Each driven wheel of a small robot needs its axle carried outside the tub's corner wall. Design the piece that holds the two axle bearings.

Datum: the wall's outer face, on the axle's line, outward positive. The wall has a recess 37 mm across and 10 mm deep, with a 1 mm flat rubber seal on its floor that should end at 0.8 mm. Round it are four M3 threads, 8 mm deep, on a 31 mm square. The bearings are sealed, 17 x 30 x 7 mm; one lies from -6 to +1 mm, the other from +19 to +26 mm. Two spacers, each 18 mm long, keep them apart: one between the inner rings, one between the outer rings. A 20 mm spacer turns with the axle and passes out to the wheel hub, which starts at +31 mm.

The worst load is a drop: 0.8 kN across the axle at +63 mm. Stay within a 45 mm square. It lives in rain and grit. We build 400 a year.

The drop load acts 65.5 mm from the inner bearing's centre, and the bearings are 25 mm apart, so the outer one sees 2.6 × 0.8 = 2.1 kN. Both seats must line up with the recess. I turn the part from 6061 and cut spigot and seats in one chucking, from the inner end.

One straight 30 mm bore serves both bearings. It stops at a 1 mm lip at the outer end, and a circlip groove behind the inner bearing closes it. The spigot, 36.96 mm across and 9.2 mm long, centres the housing and leaves the seal at 0.8 mm.

The flange is 39 mm square and 12 mm thick. Its corners are notched down to 6.5 mm for the screw heads. The drop puts 50 N·m on the wall face; with the flange's edge as pivot, the two far screws take about 0.7 kN each. The barrel is 34 mm across and ends at 27 mm, 4 mm short of the hub. The finish is anodising.

The part in CadQuery (millimetres):

```python
"""Corner housing."""

import cadquery as cq

CLEAR = {2: 2.4, 2.5: 2.9, 3: 3.4, 4: 4.5}
CORNER = 141
FLANGE_GASKET, SQUEEZED = 1, 0.8  # rubber sheet, and what is left of its thickness
REGISTER_D = 37
REGISTER_DEPTH = 10
SPIGOT_D, SPIGOT_L = REGISTER_D - 0.04, REGISTER_DEPTH - SQUEEZED * FLANGE_GASKET
FLANGE_W, FLANGE_T, FLANGE_EAR, FLANGE_PITCH, FLANGE_NOTCH = 39, 12, 6.5, 31, 3.5
BARREL_D, HOUSING_L = 34, 27
BORE_D = 30
BEARING_W = 7
BEARING_SPAN = 25
LIP_D = 27
LIP_T = 1
BEARING_AT = [CORNER + HOUSING_L - LIP_T - BEARING_W - back for back in (BEARING_SPAN, 0)]
CLIP_D = 31.4
CLIP_GROOVE = 1.3


def flange_notches():
    """Room for the heads of the four flange screws."""
    reach = FLANGE_W / 2
    pitch = FLANGE_PITCH - 2 * FLANGE_NOTCH + reach
    return (
        cq.Workplane("XY", origin=(0, 0, FLANGE_EAR))
        .rarray(pitch, pitch, 2, 2)
        .rect(reach, reach)
        .extrude(FLANGE_T - FLANGE_EAR)
        .edges("|Z")
        .fillet(FLANGE_NOTCH)
    )


seat = BEARING_AT[0] - CORNER
clip_groove = cq.Workplane("XY", origin=(0, 0, seat)).circle(CLIP_D / 2).extrude(-CLIP_GROOVE)

housing = (
    cq.Workplane("XY")
    .box(FLANGE_W, FLANGE_W, FLANGE_T, centered=(True, True, False))
    .union(cq.Workplane("XY").circle(BARREL_D / 2).extrude(HOUSING_L))
    .union(cq.Workplane("XY").circle(SPIGOT_D / 2).extrude(-SPIGOT_L))
    .faces("<Z or >Z")
    .edges()
    .chamfer(0.4)
    .cut(flange_notches())
    .faces(">Z")
    .workplane(origin=(0, 0, 0))
    .rarray(FLANGE_PITCH, FLANGE_PITCH, 2, 2)
    .hole(CLEAR[3])
    .faces("<Z")
    .workplane(origin=(0, 0, 0))
    .hole(BORE_D, SPIGOT_L + HOUSING_L - LIP_T)
    .faces("<Z")
    .edges(cq.selectors.RadiusNthSelector(0))
    .chamfer(0.5)
    .faces(">Z")
    .workplane(origin=(0, 0, 0))
    .hole(LIP_D)
    .cut(clip_groove)
)

result = housing
```
